Seal the bottom cover of a robot arm's foot against dust and splashes, IP54, at 0 to 45 °C.

The cover is a flat 1.5 mm aluminium disc, held by four M3 screws on Ø154. It rests on a machined face of the foot. Inside the screws that face steps back by 1 mm, from Ø148 inward to the foot's opening of about Ø140.3. The seal goes on this ledge.

The foot is upside down when the seal is fitted, and the seal must stay put when the cover is lifted for wiring work. The thin cover should not bow between its screws. 400 pieces a year.

A thin cover on four screws can press only a soft seal, so I choose closed-cell EPDM foam. An adhesive back holds it to the ledge when the cover comes off.

The step fixes the fitted height at 1 mm. Foam of 1.5 mm is then squeezed by a third, and the cover still stops metal to metal, so nobody can crush the seal by overtightening.

The ring runs from Ø142 to Ø147, 2.5 mm wide. That leaves 0.5 mm to the step outside and about 0.8 mm to the opening inside, so it can be laid by hand without hanging over the edge. It is one plain ring, die-cut from sheet, with no joint to leak and no screw holes.

CAD program (build123d, mm):

```python
"""Foot gasket."""

import math
from build123d import *

FOAM = 1.5
LID_GASKET = (142, 147)


def chamfered(corners):
    """(diameter, z) points of a closed section; a third number chamfers that corner."""
    points = []
    for k, (d, z, *size) in enumerate(corners):
        for other in (corners[k - 1], corners[(k + 1) % len(corners)]) if size else ():
            share = size[0] / math.hypot((other[0] - d) / 2, other[1] - z)
            points.append((d + (other[0] - d) * share, z + (other[1] - z) * share))
        if not size:
            points.append((d, z))
    return points


def half_section(corners):
    with BuildSketch(Plane.XZ) as sketch:
        Polygon(*[(d / 2, z) for d, z in chamfered(corners)], align=None)
    return sketch.sketch


def ring_section(bore, outside, z0, z1):
    return half_section([(bore, z0), (outside, z0), (outside, z1), (bore, z1)])


def make_ring(bore, outside, z0, z1):
    """A plain ring from z0 to z1, by its two diameters."""
    with BuildPart() as ring:
        revolve(ring_section(bore, outside, z0, z1), Axis.Z)
    return ring.part


result = make_ring(*LID_GASKET, 0, FOAM)
```
